- Makes the vacuum joint between a slit valve's rising gate and its seat, in one closed loop.
- Heights from the slit's middle, depths from the gate's mid-plane.
- The seat's front line lies 27.5 mm above; its rear line lies 27.5 mm below. At both ends they run at 60° to common level shoulders, 1 mm below and from 137.5 mm out. The seat's corners are rounded: 12 mm radius where the 60° ends leave the two lines, 8 mm where they meet the shoulders.
- The gate's edges run parallel to the seat. Each is 7 mm deep, one in front of the mid-plane and one behind; the shoulders join them and end 151.5 mm out.
- Shut, 2.4 mm remains between gate and seat. The seal itself stops the stroke.
- Closing thrust: 1,206 N at 4.5 bar. Squeeze wanted: 15 to 25%.
- Leak below 1e-9 mbar l/s, 120 °C bake, no grease, few particles.
- Life: 750,000 cycles, then replaced together with the gate.
- Quantity: 400 a year.

The loop changes depth at both ends, which a flat groove and a loose O-ring cannot follow. The seal is therefore a ridge of FKM, compression-moulded and bonded onto the gate.

The ridge is 3 mm high. In the 2.4 mm gap it is squeezed by 0.6 mm, or 20%. Its crest has a 0.6 mm radius, so a narrow line meets the seat. The loop is about 660 mm long, and 1,206 N gives 1.8 N per mm.

Both flanks lean 25°, so the mould opens along the stroke without an undercut. The base is about 3.6 mm wide. The runs lie 4.2 mm in front of and behind the mid-plane, which keeps the base 1 mm inside the gate's outer faces. On each shoulder the ridge turns through a half circle of 4.2 mm radius, with no joint or sharp corner.

On the 60° ends the rubber touches 1.2 mm before the end of the stroke and wipes about 1 mm. Particles and life have to be tested there.

The part in FreeCAD (millimetres):

```python
"""Gate seal. One loop: over the blade, round on each shoulder, and back along the ledge."""

import math
import FreeCAD as App
import Part
from FreeCAD import Vector

SEAT_Z, SHOULDER_Z, KNEE_X, SLOPE = 27.5, -1, 137.5, 60
CROWN_R = 12
KNEE_R = 8
SEAL_GAP = 2.4
BEAD_H, BEAD_R, BEAD_FLANK = 3, 0.6, 25  # 60 Shore A, drawn free: 4.5 bar squeezes it by 20%
BEAD_YS, BEAD_TURN_X = (-4.2, 4.2), 143.5  # upper and lower run


def rounded_line(points, radii):
    """Edges of the open line through points, its inner corners rounded to radii."""
    edges, start = [], points[0]
    for before, corner, after, radius in zip(points, points[1:], points[2:], radii):
        u = (before - corner).normalize()
        v = (after - corner).normalize()
        half_angle = u.getAngle(v) / 2
        reach = radius / math.tan(half_angle)
        middle = corner + (u + v).normalize() * (radius / math.sin(half_angle) - radius)
        arc_start, arc_end = corner + u * reach, corner + v * reach
        edges.append(Part.LineSegment(start, arc_start).toShape())
        edges.append(Part.Arc(arc_start, middle, arc_end).toShape())
        start = arc_end
    edges.append(Part.LineSegment(start, points[-1]).toShape())
    return edges


def seat_line(run, y, gap, end):
    """The seat's upper (run 1) or lower (-1) line at depth y, out to x = end, moved off the seat by gap."""
    knee = KNEE_X - run * gap * math.tan(math.radians(SLOPE / 2))
    crown = knee - abs(run * SEAT_Z - SHOULDER_Z) / math.tan(math.radians(SLOPE))
    half = [(crown, run * SEAT_Z - gap), (knee, SHOULDER_Z - gap), (end, SHOULDER_Z - gap)]
    radii = [CROWN_R - run * gap, KNEE_R + run * gap]
    points = [Vector(x, y, z) for x, z in [(-x, z) for x, z in half[::-1]] + half]
    return Part.Wire(rounded_line(points, radii[::-1] + radii))


foot, flank = SHOULDER_Z - SEAL_GAP, math.radians(BEAD_FLANK)
apex = BEAD_H - BEAD_R + BEAD_R / math.sin(flank)
half = apex * math.tan(flank)
left, right = Vector(0, -half, 0), Vector(0, half, 0)
bead = Part.Wire(
    rounded_line([right, Vector(0, 0, apex), left], [BEAD_R])
    + [Part.LineSegment(left, right).toShape()]
)

parts = []
for run, y in zip((1, -1), BEAD_YS):
    section = bead.translated(Vector(run * BEAD_TURN_X, y, foot))
    path = seat_line(run, y, SEAL_GAP, BEAD_TURN_X)
    parts.append(path.makePipeShell([section], True, False))
    turn_axis = Vector(run * BEAD_TURN_X, sum(BEAD_YS) / 2, 0)
    parts.append(Part.Face(section).revolve(turn_axis, Vector(0, 0, 1), 180))
seal = parts[0].multiFuse(parts[1:]).removeSplitter()

result = seal
Part.show(result)
```
